A squeeze counter has to slide as one unit into the foot of a hand grip and come out for a new cell. From the centre of the foot's mouth, y inward and z toward the window: the bay is 23 × 17.2 mm with 7 mm corners, 38 mm deep, narrowing 0.6° a side. The glass, 11.5 × 19.5 mm, is centred at y 22.3 with its front at z 7. The board fills z 2.2 to 3.8, 18.6 mm wide, with screws at (7.2, 11.4) and (-6.5, 34.6), and a 6.5 mm tab reaching to y 3.6. A 10 × 2.5 mm cell at (4.45, 23.8) leaves toward +x. A 3.9 mm square plunger slides along x at y 11.8 and stops at x -6.8; it passes a slot in the foot's -x wall, 4.5 mm wide at the mouth and 14.1 mm deep. A 14 mm button moves 2.1 mm in the mouth, its rim at y 5.9. Its four barbs, 30° to either side of the x axis, stand 0.5 mm proud from y 4.6, and the reset switch on the board's tab points a 2 mm pin at its middle. One screw enters from the rear at (2, 35.4). Loads are a few newtons; 200,000 a year.

So many parts sit in fixed relation here that one ABS moulding should place them all. A core forms the tray and its pockets, and a slide forms the end face and the button's bore.

The outside is 0.12 mm clear of the bay all round and has the same 0.6° draft, so it slides freely until nearly home. The board lies on a floor at z 3.8. The glass has its own pocket in that floor, with 0.1 mm of play at each edge. The side next to the cell is open, so the cell slides out once the unit is drawn.

A 4 mm post with a 1.36 mm pilot hole takes the rear screw. Walls of 1.2 mm guide the plunger, in a channel open to the rear for assembly. The bore ends 8 mm in and stops the button; windows beside it catch the button's barbs. A key on one edge fills the plunger's slot in the foot, and its notch takes a fingernail.

The part in CadQuery (millimetres):

```python
"""Carrier. The counter's tray: its end closes the foot and is the reset button's sleeve"""

from math import radians, tan
import cadquery as cq

DRAFT = 0.6
BAY_W, BAY_T, BAY_R, BAY_DEPTH, BAY_PLAY = 23, 17.2, 7, 38, 0.12
WINDOW_W = 7
VIEW_L = 14
DISPLAY_Y = 22.3
GLASS_W = 11.5
GLASS_L = 19.5
GLASS_Z = 7
BOARD_T = 1.6
BOARD_Z = 2.2
BOARD_SCREWS = [(7.2, 11.4), (-6.5, 34.6)]
CELL = (4.45, 23.8)
CELL_D = 10
TRAY_W, TRAY_Y, TRAY_RIM, CARRIER_END, NAIL_Y = 19.4, 9, -4.2, 0.3, 4
POST = (2, 35.4)
POST_D = 4
PILOT_D = 1.36
PLUNGER_Y = 11.8
PLUNGER_W = 3.9
GUIDE_END = -6.8
GUIDE_WALL = 1.2
GUIDE_PLAY = 0.2
BUTTON_D = 14
BUTTON_STROKE = 2.1
SKIRT_Y = 5.9
WINDOW_X = (5, 7.8)
CATCH_Y = 4.6
PIN_D = 2
RESET_FACE = 3.6
BOARD_TAB = 3.25
ALONG_Y = cq.Plane(origin=(0, 0, 0), xDir=(1, 0, 0), normal=(0, 1, 0))


def tapered(center, width, length, depth, draft):
    """A rectangle extruded along z, narrowing as it goes (widening if the draft is negative)."""
    inset = 2 * abs(depth) * tan(radians(draft))
    return (
        cq.Workplane("XY", origin=center)
        .rect(width, length)
        .workplane(offset=depth)
        .rect(width - inset, length - inset)
        .loft(ruled=True)
    )


def drafted(x, y, width, length, depth, draft=1):
    """A rectangle extruded to both sides of the parting, narrowing as it goes."""
    return tapered((x, y, 0), width, length, depth, draft).mirror("XY", union=True)


def core(offset, width, height, radius, depth, draft=DRAFT):
    """A tapered block with rounded corners that starts at the offset along y."""
    profile = cq.Sketch().rect(width, height).vertices().fillet(radius)
    return cq.Workplane(ALONG_Y).workplane(offset=offset).placeSketch(profile).extrude(depth, taper=draft)


def plunger_channel():
    """Open to the rear."""
    width = PLUNGER_W + GUIDE_PLAY
    return tapered((GUIDE_END + 0.5 - 9 / 2, PLUNGER_Y, width / 2), 9, width, -12, -0.5)


def button_bore():
    """Its end stops the reset button."""
    return cq.Workplane(ALONG_Y).circle(BUTTON_D / 2 + 0.18).extrude(SKIRT_Y + BUTTON_STROKE, taper=DRAFT)


top, floor = BAY_DEPTH - 0.1, BOARD_Z + BOARD_T
part = core(CARRIER_END, BAY_W - 2 * BAY_PLAY, BAY_T - 2 * BAY_PLAY, BAY_R - BAY_PLAY, top)
part = part.intersect(drafted(0, top - 25, 50, 50, 10))

# key that closes the plunger's slot in the foot, with a notch for a nail
key = (
    cq.Workplane("XY", origin=(-BAY_W / 2 - 0.4, (CARRIER_END + PLUNGER_Y) / 2, 0))
    .rect(3, PLUNGER_Y - CARRIER_END)
    .extrude(PLUNGER_W / 2, both=True)
)
notch = cq.Workplane("XY", origin=(-BAY_W / 2 - 2, NAIL_Y, 0)).box(3, 2.5, 2 * PLUNGER_W)
part = part.union(key.cut(notch))

for z, x, y, width, length in [
    (floor, 0, TRAY_Y, TRAY_W, 45),
    (TRAY_RIM, 0, TRAY_Y + 0.3, 2 * TRAY_W, 45),
    (floor, 0, RESET_FACE - 0.3, 2 * BOARD_TAB + 0.4, TRAY_Y),  # passes the board's tab
    (0, 0, 0, PIN_D + 0.4, TRAY_Y),  # the reset switch's pin
    (BOARD_Z + 0.2, TRAY_W / 2, CELL[1] - CELL_D / 2 - 0.5, 6, 45),  # and the cell
]:
    part = part.cut(tapered((x, y + length / 2, z), width, length, -13, -0.5))

# the plunger's guide
guide_l = GUIDE_END + TRAY_W / 2 + 0.6
part = part.union(
    tapered(
        (GUIDE_END + 0.03 - guide_l / 2, PLUNGER_Y, floor),
        guide_l,
        PLUNGER_W + GUIDE_PLAY + 2 * GUIDE_WALL + 0.1,
        -floor - PLUNGER_W / 2 - 0.5,
        0.5,
    )
)
part = part.cut(plunger_channel())

for x, y, width, length in [
    (0, DISPLAY_Y, GLASS_W + 0.2, GLASS_L + 0.2),
    (-2.3, 35, 4, 2.2),
    (-2.6, 10.2, 4, 2.2),
    (2.6, 10.2, 4, 2.2),
]:
    part = part.cut(tapered((x, y, GLASS_Z), width, length, GLASS_Z * -0.5, -DRAFT))
part = part.cut(
    cq.Workplane("XY", origin=(0, DISPLAY_Y, GLASS_Z)).rect(WINDOW_W - 0.4, VIEW_L).extrude(3)
)

rear = -BAY_T / 2 + POST[1] * tan(radians(DRAFT))
post = cq.Solid.makeCone(POST_D / 2 - 0.13, POST_D / 2, floor - rear, cq.Vector(*POST, rear))
part = part.union(cq.Workplane(obj=post))
for point in [(*POST, rear), *((x, y, floor) for x, y in BOARD_SCREWS)]:
    part = part.cut(cq.Workplane("XY", origin=point).circle(PILOT_D / 2).extrude(5))

for side in (1, -1):  # windows for the button's barbs
    part = part.cut(
        drafted(
            side * sum(WINDOW_X) / 2,
            (CATCH_Y + SKIRT_Y + BUTTON_STROKE + 0.2) / 2,
            WINDOW_X[1] - WINDOW_X[0],
            SKIRT_Y + BUTTON_STROKE + 0.1 - CATCH_Y,
            10,
            -0.5,
        )
    )
part = part.cut(button_bore())

result = part
```
